A vertical spindle turns in two 6008 bearings, and this part keeps their inner rings apart. The spindle is 40 across. Measured from the lower bearing's upper face, the upper bearing's lower face lies at 85.

A nut at the spindle's lower end clamps both rings and this part against a shoulder above; allow 10 kN. The inner rings are 49 across at their faces, and nothing that turns may touch the seals beyond that. The housing round the spindle has a 63 bore, which ends in two shoulders 85 apart; the bearings' outer rings seat against these from below and above. The space is sealed and dry apart from condensation. We build 25 machines a year with one each.

Only the length matters for accuracy: it must match the distance between the housing's shoulders. If it were shorter by more than the bearings' play, the nut would press through the balls and ruin them. So both ends are faced square at 85, and the finished length is kept 0 to 0.05 over the shoulders' measured distance.

I bore it to 40.3, which slides over the spindle without trying to centre on it. The outside is 46. That stays 1.5 mm inside the rim of each inner ring, clear of the seals. With 0.5 mm chamfers the end faces still have 251 mm², so 10 kN presses on them with 40 MPa. 6061 takes that easily, and turning it from thick tube wastes little. Anodising keeps condensation from marking it.

The part in FreeCAD (millimetres):

```python
"""Mast sleeve."""

import FreeCAD as App
import Part
from FreeCAD import Vector

EDGE = 0.5  # lead-in chamfer of turned pieces
MAST_SLEEVE = (46, 85), (40.3, 85)

(outside, length), (inside, depth) = MAST_SLEEVE

part = Part.makeCylinder(outside / 2, length).cut(Part.makeCylinder(inside / 2, depth))
rims = [e for e in part.Edges if isinstance(e.Curve, Part.Circle)]
part = part.makeChamfer(EDGE, rims)

result = part
Part.show(result)
```
